At 3,500 rpm this rotor carries three swinging blades under a robotic mower. Heights are from the face of the drive hub's 42 mm flange, which lies on top of it. A 20 mm spigot reaches 3 mm down from that face, and three M4 screws at 15.5 mm radius come up from below. The blades pivot on M5 shoulder screws, 105 mm from the spindle and 120° apart, in threaded inserts 6 mm across and 8 mm long whose faces lie 5.2 mm down. Each blade pulls outward with 105 N and reaches 130 mm radius. Fixed parts start 9 mm up inside 30 mm radius and 11 mm up from there to 120 mm. The owner locks it with a 6 mm rod at 70 mm radius. It meets wet grass and stones; 30,000 are needed a year.

The disc must stay stiff and light, since its inertia sets the braking time. Glass-filled nylon does this in one moulding. At the rim the spin stress is about 1,360 × 42.5² = 2.5 MPa, which is small; stones are the harder test.

The radius is 116 mm, so the blades stand out 14 mm and can fold back underneath. The plate is only 3 mm thick. A 6 mm high rim and nine radial ribs stiffen it from above, where room allows, and leave the underside free of ribs. Three of the ribs run straight to the blade pivots. Glass-filled nylon cracks from sharp corners when a stone hits, so the ribs, the rim, the pivot bosses and the ring around the hub's flange have a radius of 0.75 mm where they meet the plate. The upright corners at the ribs' ends have 0.9 mm, two of which fit in the 1.9 mm between a pivot boss and the rim.

Each pivot has a 13 mm boss around its insert. It reaches down to the insert's face, which holds the blade clear of the plate. The pull on the insert is 105 / (6 × 8) = 2.2 MPa on average. It acts 1 mm below the insert's face, 5 mm from its middle, and this adds 6 × 105 × 5 / (6 × 8²) = 8.2 MPa at the mouth: 10.4 MPa in all, which glass-filled nylon bears. The hole is cored at 5.6 mm, so that the knurl of the insert, which is melted in, bites 0.2 mm deep all round. In a hole of 6 mm, just as wide as the insert, it would find nothing to grip, and a blade could come loose. Three 7 mm holes at 70 mm radius, between ribs, take the locking rod.

The model, in CadQuery:

```python
"""Cutter disc. The spindle is the z axis, and the face of the hub's flange lies at z = 47."""

import math
import cadquery as cq

CUT_Z = 40
WALL = 3
RIB = 2
DRAFT = 1
FINE_DRAFT = 0.6
ROOT = WALL / 4  # radius where ribs, rim, ring and bosses meet the plate
RIB_END = 0.9  # radius of the upright corners at the ribs' ends
INSERT_D = 6
INSERT_LONG = 8
INSERT_HOLE = 5.6  # narrower than the insert, whose knurl is melted in
PIVOT_R = 105
SHOULDER = (7, 1.8)
DISC_R = 116
DISC_Z = 44
HUB_D = 42
HUB_BOSS = 20
HUB_BOLT_R = 15.5


def tan(degrees):
    return math.tan(math.radians(degrees))


def turned(points, x=0):
    """A solid of revolution about the upright axis at x, from its (radius, z) points."""
    return cq.Workplane("XZ", origin=(x, 0, 0)).polyline(points).close().revolve(360, (0, 0), (0, 1))


def is_level(edge, z):
    """Whether an edge runs along the level face at that height."""
    return all(abs(edge.positionAt(t).z - z) < 0.01 for t in (0.3, 0.7))


top, seat = DISC_Z + WALL, CUT_Z + SHOULDER[1]

# plate and rim
disc = turned([(0, DISC_Z), (DISC_R, DISC_Z), (DISC_R - 0.3, top + 6), (DISC_R - 2.4, top + 6), (DISC_R - 2.7, top), (0, top)])

# ring around the hub's flange
inner, outer = HUB_D / 2 + 2, (HUB_D + 9) / 2
disc = disc.union(turned([
    (inner + tan(DRAFT), top - 1),
    (outer, top - 1),
    (outer - 7 * tan(DRAFT), top + 6),
    (inner + 8 * tan(DRAFT), top + 6),
]))

# ribs
rib_start, rib_end = HUB_D / 2 + 3, DISC_R - 1.5
rib_long, narrowing = rib_end - rib_start, 2 * 6 * tan(FINE_DRAFT)
rib = (
    cq.Workplane("XY", origin=((rib_start + rib_end) / 2, 0, top - 1))
    .rect(rib_long, RIB)
    .workplane(offset=6)
    .rect(rib_long - narrowing, RIB - narrowing)
    .loft(ruled=True)
)
for k in range(9):
    disc = disc.union(rib.rotate((0, 0, 0), (0, 0, 1), 40 * k))

# pivot bosses and the holes for their inserts
boss_r, boss_top = INSERT_D + 0.5, seat + INSERT_LONG + 4
boss = turned([
    (0, seat),
    (boss_r - (DISC_Z - seat) * tan(DRAFT), seat),
    (boss_r, DISC_Z),
    (boss_r - (boss_top - DISC_Z) * tan(DRAFT), boss_top),
    (0, boss_top),
], PIVOT_R)
for k in range(3):
    disc = disc.union(boss.rotate((0, 0, 0), (0, 0, 1), 120 * k))
disc = disc.cut(
    cq.Workplane("XY", origin=(0, 0, seat - 1))
    .polarArray(PIVOT_R, 0, 360, 3)
    .circle(INSERT_HOLE / 2)
    .extrude(INSERT_LONG + 2.5)
)

# the upright corners are as high as the ribs, the seams of the round faces are higher or lower
disc = disc.edges().filter(lambda e: 4 < abs(e.endPoint().z - e.startPoint().z) < 5.5).fillet(RIB_END)
disc = disc.edges().filter(
    lambda e: is_level(e, top) or (is_level(e, DISC_Z) and e.radius() < 2 * INSERT_D)
).fillet(ROOT)

result = (
    disc.copyWorkplane(cq.Workplane("XY", origin=(0, 0, top)))
    .hole(HUB_BOSS + 0.2)
    .polarArray(HUB_BOLT_R, 60, 360, 3)
    .hole(4.5)
    .polarArray(70, 60, 360, 3)
    .hole(7)  # for the rod that locks it while the blades are changed
)
```
